Inside a bench centrifuge, a wall separates the spindle from the electronics and ties the floor to two side rails. Heights are from the floor's top, widths from the middle. Floor screws lie at 0 and ±90, rail screws at ±108 under flanges 216 high; all are M4, 12 mm in front of the wall. The floor's upturned edges stand 119.5 out and 16 high. On the rear side sit two circuit boards: one with M3 holes 90 × 110 apart, centred at -58, 148 high, the other 90 × 90 at +58, 158 high. A brake resistor, centred at +8, 64 high, has two holes at opposite corners, 20 apart across and 18 in height. An air hose passes at 0, 98.5 high, and motor leads at -32, 34 high, both in grommets for 16 mm holes. A fan pulls up to 64 m³/h through the wall. Lifting the machine loads each rail joint with up to 80 N. 300 a year.

Laser cutting and bending suit 300 a year, since every hole comes from the same cut and no press tool is needed. The wall is 2 mm DC01, zinc plated. Flanges at top and bottom fold forward to meet the rails and the floor, 216 mm apart. Side flanges stiffen the upright edges; they start 22 mm up, clear of the floor's upturned edges.

At a rail joint, 80 N acts 13 mm from the sheet's middle. A strip of flange 20 mm wide then sees 80 × 13 / (20 × 2² / 6) = 78 MPa, which mild steel bears.

Holes of 4.2 mm take pressed-in standoffs and nuts for the boards and the resistor. Ten slots, each 8 × 44 mm, leave about 3,400 mm² for the cooling air, almost wholly below the boards, and two 16 mm holes take the grommets.

CAD program (build123d, mm):

```python
"""Bulkhead. Here z is measured from the bench, 14 below the floor's top; x runs toward the rear."""

import functools
import math
from build123d import *

DOWN = (Align.CENTER, Align.CENTER, Align.MAX)
SIDES = (-1, 1)
CLEAR = {2.5: 2.9, 3: 3.4, 4: 4.5, 5: 5.5, 6: 6.6}  # clearance holes
CLINCH_HOLE = {3: 4.2, 4: 5.4, 5: 6.4}
SHEET = 2  # bend radius = thickness
FLOOR_Z = 12
BULKHEAD_X = 100
BULKHEAD_TOP = 230
FLOOR_TOP = FLOOR_Z + SHEET
FLANGE_Y = 108
BOARD_X = 110
BOARD_Y = 58
BOARD_TOP = 222
BOARD_EDGE = 5
DRIVE_SIZE, CONTROL_SIZE = (100, 120), (100, 100)
AIR_Z = 112.5  # the air hose runs level to the spindle
GROMMETS = [(0, AIR_Z), (-32, 48)]  # y, z: air hose, motor leads
BRAKE_AT, BRAKE_HOLES = (8, 78), [(s * 10, s * 9) for s in SIDES]  # y, z of the brake resistor on the bulkhead


def polar(radius, angle, centre=(0, 0)):
    return (centre[0] + radius * math.cos(math.radians(angle)), centre[1] + radius * math.sin(math.radians(angle)))


X, Y, Z = Vector(1, 0, 0), Vector(0, 1, 0), Vector(0, 0, 1)


def facing(point, way):
    """A place whose z axis points that way: a screw's head lies on that side."""
    return Location(Plane(point, z_dir=way))


def under(places, depth):
    """The far side of what each screw passes through: the seat of its nut."""
    return [p * Location((0, 0, -depth), (180, 0, 0)) for p in places]


def drill(places, d, depth):
    with Locations(*places):
        Cylinder(d / 2, depth, align=DOWN, mode=Mode.SUBTRACT)


def on(points, z, way=Z):
    return [facing((x, y, z), way) for x, y in points]


def flange(a, b, out, up, t, length, angle=90):
    """Folds a flange from the edge a-b of a sheet's outer face: it leaves toward out and turns toward up."""
    a, b = Vector(a), Vector(b)
    along = (b - a).normalized()
    out = (out - along * out.dot(along)).normalized()
    inner, outer = polar(t, angle - 90, (0, 2 * t)), polar(2 * t, angle - 90, (0, 2 * t))
    with BuildSketch(Plane(a, x_dir=out, z_dir=out.cross(up))) as section:
        with BuildLine():
            RadiusArc((0, 0), outer, -2 * t)
            Polyline(outer, polar(length, angle, outer), polar(length, angle, inner), inner)
            RadiusArc(inner, (0, t), t)
            Line((0, t), (0, 0))
        make_face()
    extrude(section.sketch, amount=(b - a).length, dir=along)


BULKHEAD_SCREWS = on([(BULKHEAD_X - 12, y) for y in (-90, 0, 90)], FLOOR_Z, -Z)
RAIL_SCREWS = on([(BULKHEAD_X - 12, s * FLANGE_Y) for s in SIDES], BULKHEAD_TOP - SHEET, -Z)
DRIVE_BOARD, CONTROL_BOARD = (Location(Plane((BOARD_X, s * BOARD_Y, BOARD_TOP - size[1] / 2), x_dir=Y, z_dir=X)) for s, size in zip(SIDES, (DRIVE_SIZE, CONTROL_SIZE)))
DRIVE_HOLES, CONTROL_HOLES = ([(a * (wide / 2 - BOARD_EDGE), b * (high / 2 - BOARD_EDGE)) for a in SIDES for b in SIDES] for wide, high in (DRIVE_SIZE, CONTROL_SIZE))
STANDOFFS = [board * p for board, holes in ((DRIVE_BOARD, DRIVE_HOLES), (CONTROL_BOARD, CONTROL_HOLES)) for p in on(holes, BULKHEAD_X - BOARD_X)]
BRAKE_PLACE = Location(Plane((BULKHEAD_X + SHEET, *BRAKE_AT), x_dir=Y, z_dir=X))
BRAKE_SEATS = [BRAKE_PLACE * p for p in on(BRAKE_HOLES, 0)]


@functools.cache
def make_bulkhead():
    x, half, low, high = BULKHEAD_X + SHEET, 116, FLOOR_TOP + 2 * SHEET, BULKHEAD_TOP - 2 * SHEET
    with BuildPart() as wall:
        with BuildSketch(Plane.YZ.offset(BULKHEAD_X)):
            with Locations((0, (low + high) / 2)):
                Rectangle(2 * half, high - low)
            with Locations(*GROMMETS):
                Circle(8, mode=Mode.SUBTRACT)
            with Locations((-68, 82), (68, 82)):  # the cooling air passes here
                with GridLocations(14, 0, 5, 1):
                    SlotOverall(44, 8, rotation=90, mode=Mode.SUBTRACT)
        extrude(amount=SHEET)
        flange((x, -half, low), (x, half, low), -Z, -X, SHEET, 20)
        flange((x, -half, high), (x, half, high), Z, -X, SHEET, 20)
        for s in SIDES:
            flange((x, s * half, low + 18), (x, s * half, high - 6), Y * s, -X, SHEET, 12)
        drill(BULKHEAD_SCREWS, CLINCH_HOLE[4], 2 * SHEET)
        drill(RAIL_SCREWS, CLEAR[4], SHEET)
        drill(under(STANDOFFS, 0) + BRAKE_SEATS, CLINCH_HOLE[3], SHEET)
    return wall.part


result = make_bulkhead()
```
